- Guides a 17 kg transformer coil into place against the steel back of a wall-mounted unit, and keeps its windings off the metal.
- Datum: the back's inner face and the coil's axis, y upward.
- Back: flat, with M6 threads at x = ±86, y = ±105. A steel ring 2 thick and 136 across lies on it, round the axis; inside 86 across it rises forward.
- Coil: 216 across, its rear edge rounded at 18.5, its rear face 8 from the back. It rests on a rubber ring 136/96 x 3, which this part must centre.
- The coil's lowest leads leave sideways 29 from the back, in a bundle 10.7 thick. From 120 off the axis each sits in a splice 16 thick.
- Load: 1.3 kN of clamping force passes through the rubber ring to the steel ring. The coil's weight, 167 N, pulls across it, downward.
- Air rises past the coil and must also reach its rear face.
- Mains voltage; flame-retardant; warm air. Two per unit, one 235 above the other; 2,400 a year.

The clamping force goes straight through this part, so the tray mainly has to resist pressure: 1,300 N on the rubber ring's 7,290 mm² is 0.18 MPa. The coil's weight, 167 N, pulls across the land; friction on the steel ring holds it, with about 0.2 x 1,300 = 260 N, and the four screws back it up. That allows a moulding in flame-retardant PA6-GF30, which insulates and stays stiff when warm.

The land is a ring 3 thick, 89 inside, which steps up by 2 over the steel ring. A collar 2 high centres the rubber; being lower than its 3 mm, it can't touch the coil. Further out the floor drops to the back and leaves 5 behind the coil for air.

The rim has a bore of 226, 5 clear of the coil all round, and a chamfer to lead it in. It is 22 high, so the lowest leads pass 1.7 above it. Their splices hang 1 below its top, but start 4.5 outside it. At top and bottom it is notched down to 7, about 77 wide there, so that rising air gets behind the coil.

Four ribbed ears meet the M6 threads. They can't grow: those of the two trays clear each other by 1.

The model, in build123d:

```python
"""Tray. Its land lies on the steel ring and takes the clamping force as pressure; the rim guides the coil in and keeps it off the chassis."""

import math
from build123d import *

CUSHION_ID = 96
TRAY_FLOOR, TRAY_WALL, TRAY_BORE, TRAY_RIM, TRAY_FILLET, TRAY_LEAD_IN = 3, 2.5, 226, 22, 1, 1.2  # the coil has 5 all round
TRAY_NOTCH_W, TRAY_NOTCH_Z = 80, 7  # the rising air passes behind the coil
TRAY_COLLAR_H = 2  # centres the rubber ring
TRAY_EARS, EAR_D, EAR_RIB_T, EAR_RIB_H, EAR_RIB_SPLAY = [(x, y) for x in (-86, 86) for y in (-105, 105)], 24, 2.4, 8, 20
DISC_D = 136
DISC_T = 2
CLEARANCE = {3: 3.4, 4: 4.5, 5: 5.5, 6: 6.6, 10: 11}


def bent_strip(points, t, radius=None):
    """Section of bent sheet. One face runs through the points and the metal lies to their left."""
    radius = radius or t
    near = [Vector(*p) for p in points]
    ways = [(b - a).normalized() for a, b in zip(near, near[1:])]
    lefts = [Vector(-way.Y, way.X) for way in ways]
    far = [p + (a + b) * (t / (1 + a.dot(b))) for p, a, b in zip(near, lefts[:1] + lefts, lefts + lefts[-1:])]
    with BuildSketch() as section:
        Polygon(*near, *far[::-1], align=None)
        for p, q, a, b in zip(near[1:], far[1:], ways, ways[1:]):
            outer, inner = (p, q) if a.cross(b).Z > 0 else (q, p)
            fillet(section.vertices().sort_by_distance(inner)[0], radius)
            fillet(section.vertices().sort_by_distance(outer)[0], radius + t)
    return section.sketch


def inside_corners(part):
    """Every edge at which two faces meet in a hollow corner."""
    def hollow(edge):
        (normal, along), *others = sides[edge]
        return any(other.cross(normal).dot(along) > math.sin(math.radians(10)) for other, _ in others)

    sides = {}
    for face in part.faces():
        for edge in face.edges():
            sides.setdefault(edge, []).append((face.normal_at(edge @ 0.5), edge % 0.5))
    return part.edges().filter_by(hollow)


rim, reach = TRAY_BORE / 2 + TRAY_WALL, math.hypot(*TRAY_EARS[0])
ways = [Rot(0, 0, math.degrees(math.atan2(y, x))) for x, y in TRAY_EARS]
slope, step = math.tan(math.radians(1)), DISC_D / 2 + 1
collar = CUSHION_ID / 2 - TRAY_FILLET - TRAY_WALL / 2
with BuildPart() as tray:
    with BuildSketch(Plane.XZ) as section:
        add(bent_strip([(collar, DISC_T), (step, DISC_T), (step + 3 * DISC_T, 0), (rim, 0)], TRAY_FLOOR))
        with Locations((collar, DISC_T)):
            Trapezoid(TRAY_WALL, TRAY_FLOOR + TRAY_COLLAR_H, 89, align=(Align.CENTER, Align.MIN))
        Polygon((TRAY_BORE / 2, 0), (rim + TRAY_RIM * slope, 0), (rim, TRAY_RIM), (TRAY_BORE / 2 + TRAY_RIM * slope, TRAY_RIM), align=None)
        chamfer(section.vertices().sort_by_distance((TRAY_BORE / 2, TRAY_RIM))[0], TRAY_LEAD_IN)
    revolve(axis=Axis.Z)
    # Four ears, each with a rib along both edges
    with BuildSketch(), Locations(*ways):
        with Locations((reach, 0)):
            Circle(EAR_D / 2)
        Polygon((rim - 12, -EAR_D), (reach + 3, 0.5 - EAR_D / 2), (reach + 3, EAR_D / 2 - 0.5), (rim - 12, EAR_D), align=None)
    extrude(amount=TRAY_FLOOR, taper=1)
    with BuildSketch(Plane.XY.offset(TRAY_FLOOR)), Locations(*ways):
        for side in (-1, 1):
            with Locations(((rim + reach) / 2 - 2.5, side * (EAR_D / 2 + 2.5))):
                Rectangle(reach - rim + 1, EAR_RIB_T, rotation=-side * EAR_RIB_SPLAY)
    extrude(amount=EAR_RIB_H, taper=1)
    fillet(inside_corners(tray.part), TRAY_FILLET)
    with BuildSketch(Plane.XZ) as notch:
        with Locations((0, TRAY_NOTCH_Z + TRAY_RIM / 2)):
            Trapezoid(TRAY_NOTCH_W + TRAY_RIM, TRAY_RIM, 60, rotation=180)
        fillet(notch.vertices(), TRAY_FLOOR)
    extrude(amount=TRAY_BORE, both=True, mode=Mode.SUBTRACT)
    with Locations(*TRAY_EARS):
        Hole(CLEARANCE[6] / 2)

result = tray.part
```
